The motor for a robot's wrist rides on the forearm, beside a gear shaft that it drives. It needs a holder. Datum: the gear shaft's axis, x toward the wrist, y toward the motor; z = 0 halfway between the forearm's two plates.

- The plates' inner faces are at z = ±15. Two M5 bolts cross them at x = 8.5 and 42.5, y = 22.
- Motor axis: x = 27.6, y = 66.5. Its gearbox is a plain cylinder, 36 mm in diameter and 42 mm long, with its face at z = -26. The whole motor weighs 0.4 kg.
- Peak torque is 2.3 N·m, and the pinion in front of the face pushes sideways with about 140 N.
- The motor must slide in and out for service.
- A spacer of 11.5 mm diameter turns on the gear shaft.
- Dry outdoor use; one a year.

The motor has a smooth round gearbox, so I hold it by its outside in a split barrel. The barrel is 41 mm long and grips nearly the whole gearbox, which steadies it against the pinion's push. The wall is 4 mm.

A 2 mm slit with two ears lets two M3 screws close the barrel. To hold 2.3 N·m at 18 mm radius takes 128 N of friction. At a friction of 0.2 that needs 128 / (2π × 0.2) = 102 N of hoop tension, easy for two M3 screws. Loosening them frees the motor.

The foot is a 30 mm thick block that fills the gap between the plates, so the M5 bolts clamp it without bending them. It starts at y = 14 and clears the turning spacer by 8 mm.

Barrel and ears reach 11 mm further toward the pinion than the foot. Milled, that would be a lot of work for one piece; printed in PETG it is one job. PETG creeps, so the clamp screws must be checked from time to time.

The model, in CadQuery:

```python
"""Wrist motor clamp. Here x is measured from the elbow's axis: the gear shaft lies at x = 100.5, y = 0."""

import math
import cadquery as cq

TRACK_MOTOR_PCD = 44
WRIST_GEARS = (2, 54, 18)
FORE_W = 72
FORE_Y = 15
COUNTER_X = 100.5
WRIST_MOTOR_ANGLE = 67.5
CLAMP_BOLTS = [(109, 22), (143, 22)]
WRIST_MOTOR_Y = 26
CLEAR = {3: 3.4, 4: 4.5, 5: 5.5, 6: 6.6}
PLANETARY = {  # diameter, gearbox, can, encoder, pilot, its height, bolt circle, thread, shaft, its length
    "Track": (56, 62, 92, 10, 32, 4, TRACK_MOTOR_PCD, 5, 12, 42), "Wrist": (36, 42, 42, 16, 22, 2, 28, 3, 8, 20),
    "Feed": (40, 22, 42, 22, 22, 2, 30, 3, 8, 22), "Auger": (42, 45, 66, 12, 25, 2, 35, 4, 8, 22)}


def polar(r, angle, about=(0, 0)):
    return about[0] + r * math.cos(math.radians(angle)), about[1] + r * math.sin(math.radians(angle))


def centres(gears):
    return gears[0] * (gears[1] + gears[2]) / 2


WRIST_MOTOR_AT = polar(centres(WRIST_GEARS), WRIST_MOTOR_ANGLE, (COUNTER_X, 0))
CLAMP_SCREWS = [(WRIST_MOTOR_AT[1] + 26, z) for z in (-18, 7)]

x, y = WRIST_MOTOR_AT
x0, x1 = CLAMP_BOLTS[0][0] - 8, CLAMP_BOLTS[1][0] + 8
height = WRIST_MOTOR_Y + FORE_Y

plate = (
    cq.Workplane("XY")
    .polyline([(x0, 14), (x1, 14), (x1, FORE_W / 2), (x + 18, y), (x - 18, y), (x0, FORE_W / 2)])
    .close()
    .extrude(FORE_Y, both=True)
    .faces("<Y")
    .edges("|Z")
    .fillet(6)
)
ring = cq.Workplane("XY", origin=(x, y, -WRIST_MOTOR_Y)).circle(22).extrude(height)
lugs = (
    cq.Workplane("XY", origin=(x, y, -WRIST_MOTOR_Y))
    .box(14, 31, height, centered=(True, False, False))
    .edges("|Z")
    .fillet(2)
)

bore = cq.Workplane("XY", origin=(x, y, 0)).circle(PLANETARY["Wrist"][0] / 2).extrude(40, both=True)
slit = cq.Workplane("XY", origin=(x, y, 0)).box(2, 40, 80, centered=(True, False, True))
screws = cq.Workplane("YZ").pushPoints(CLAMP_SCREWS).circle(CLEAR[3] / 2).extrude(200)
bolts = cq.Workplane("XY").pushPoints(CLAMP_BOLTS).circle(CLEAR[5] / 2).extrude(40, both=True)

result = plate.union(ring).union(lugs).cut(bore).cut(slit).cut(screws).cut(bolts)
```
